Behind a 58 × 82 mm window in a robot's connector plate sits a 54 × 78 mm circuit board with a backup cell, and the lid of that window should bring the board out with it when the cell is changed. From the window's centre, the plate has M4 threads on a 44 × 96 mm rectangle, and the board hangs on M3 pillars on 44 × 68 mm; neighbouring fittings leave 76 × 114 mm for the lid. Indoors, dusty, 200 a year.

Lid and board carrier are one flat piece: 3 mm mild steel, 66 × 108 mm, cut by laser, tumbled and painted. It needs no bends, because the pillars give the board its distance.

The four outer holes, Ø4.5, take the screws into the connector plate. The four inner ones, Ø3.4, hold the pillars and lie inside the window, so pillars and board pass through it as the lid comes away. Undoing four screws is enough to reach the cell.

The lid overlaps the window by 4 mm at the sides and 13 at the ends. The ends need that much, since the screws stand there with nearly 5 mm of land between hole and window. Corners are rounded to 8 mm.

The part in build123d (millimetres):

```python
"""Battery cover."""

from build123d import *

def corners(length, width):
    return [(u * length / 2, v * width / 2) for u, v in ((1, 1), (-1, 1), (-1, -1), (1, -1))]


UP = (0, 0, 1)
CLEAR = {3: 3.4, 4: 4.5, 5: 5.5, 6: 6.6, 8: 9, 10: 11, 12: 13.5, 16: 17.5, 20: 22}
BOARD_HOLES = (44, 68)
BATTERY_COVER = (66, 108)
BATTERY_COVER_HOLES = (44, 96)
COVER_THICK = 3


def oblong(length, width, radius):
    with BuildSketch() as outline:
        RectangleRounded(length, width, radius)
    return outline.sketch


PANEL_CORNER = 8


def pierced(outline, thick, *holes):
    """A flat piece; holes are (points, diameter)."""
    with BuildPart() as sheet:
        extrude(outline, amount=thick, dir=UP)
        for points, d in holes:
            with Locations(*[(u, v, thick) for u, v in points]):
                Hole(d / 2)
    return sheet.part


result = pierced(oblong(*BATTERY_COVER, PANEL_CORNER), COVER_THICK, (corners(*BATTERY_COVER_HOLES), CLEAR[4]), (corners(*BOARD_HOLES), CLEAR[3]))
```
